- Job: one of two feet of a wheeled conveyor stand. It joins two castors, a column and a cross tube.
- Datum: middle of its length, y along it.
- Column: stands on top at y = 0, held by two M8 screws at y = ±14. They go in from below; their 13 mm heads bear inside the top.
- Castors: 48 mm heads seat 60 mm below the column's foot, with M10 stems at y = ±270.
- Each stem screws into a steel bar lying inside, 20 wide, 50 high, its long edges chamfered 4 mm to clear the tube's inside corners, from y = 26 to 281. An M6 screw from below also holds it at y = ±100.
- Cross tube: 40 wide, 30 high, welded at mid-height to one side, 15 mm from the column's middle plane.
- End plugs reach 17 mm in.
- Load: up to 700 N upward at each castor's wheel, which can touch the floor 38 mm beyond the stem.
- Oily, wet floors. 100 a year.

The neighbours set 60 mm of height, and 15 mm from the column's middle plane to the cross tube, so a standard 60 × 30 steel tube fits and welds directly to the cross tube. A 4 mm wall leaves 22 × 52 inside, enough for the 20 × 50 bars.

The length is 600 mm. The plugs then end at y = 283, 2 mm beyond the bars.

The weakest section is at the column screws. There 700 N × 294 mm = 206 N m meets about 6,000 mm³, which gives 34 MPa; S235 yields at 235.

All holes are drilled in a jig after sawing. The column's holes are 9 mm in the top wall and 13.5 mm underneath, so the screw heads pass. The castor holes are 11 mm and the bar screws' 6.6 mm, in the bottom wall only. The tube is powder-coated after welding.

The part in build123d (millimetres):

```python
"""Right foot tube."""

from build123d import *

CLEAR = {4: 4.5, 5: 5.5, 6: 6.6, 8: 9, 10: 11, 16: 17.5}  # clearance holes
HEAD_ROOM = 13.5  # passes an M8 screw's head
CASTOR_Y = 270
STEM_D = 10
FOOT_L = 600
FOOT_W = 30
FOOT_H = 60
TUBE_WALL, TUBE_R = 4, 6.5  # wall. What lies inside clears corners of up to R5.6; they are those of EN 10219 tube
CASTOR_BAR_SCREW_Y = 100
RIGHT_FOOT_HOLES = {CASTOR_Y: CLEAR[STEM_D], CASTOR_BAR_SCREW_Y: CLEAR[6]}
POST_CORE_Y = 14
SIDES = (1, -1)  # toward +y, toward -y
DOWN = (Align.CENTER, Align.CENTER, Align.MAX)
CUT = Mode.SUBTRACT


def box_section(w, h):
    with BuildSketch() as section:
        RectangleRounded(w, h, TUBE_R)
        RectangleRounded(w - 2 * TUBE_WALL, h - 2 * TUBE_WALL, TUBE_R - TUBE_WALL, mode=CUT)
    return section.sketch


holes = RIGHT_FOOT_HOLES

with BuildPart() as tube:
    extrude(Plane.XZ * box_section(FOOT_W, FOOT_H), amount=FOOT_L / 2, both=True)
    for y, d in holes.items():
        with Locations(*[(0, e * y) for e in SIDES]):
            Cylinder(d / 2, FOOT_H, align=DOWN, mode=CUT)
    with Locations(*[(0, e * POST_CORE_Y) for e in SIDES]):
        Hole(CLEAR[8] / 2)
        Cylinder(HEAD_ROOM / 2, FOOT_H, align=DOWN, mode=CUT)  # the post screws go in from below

result = tube.part
```
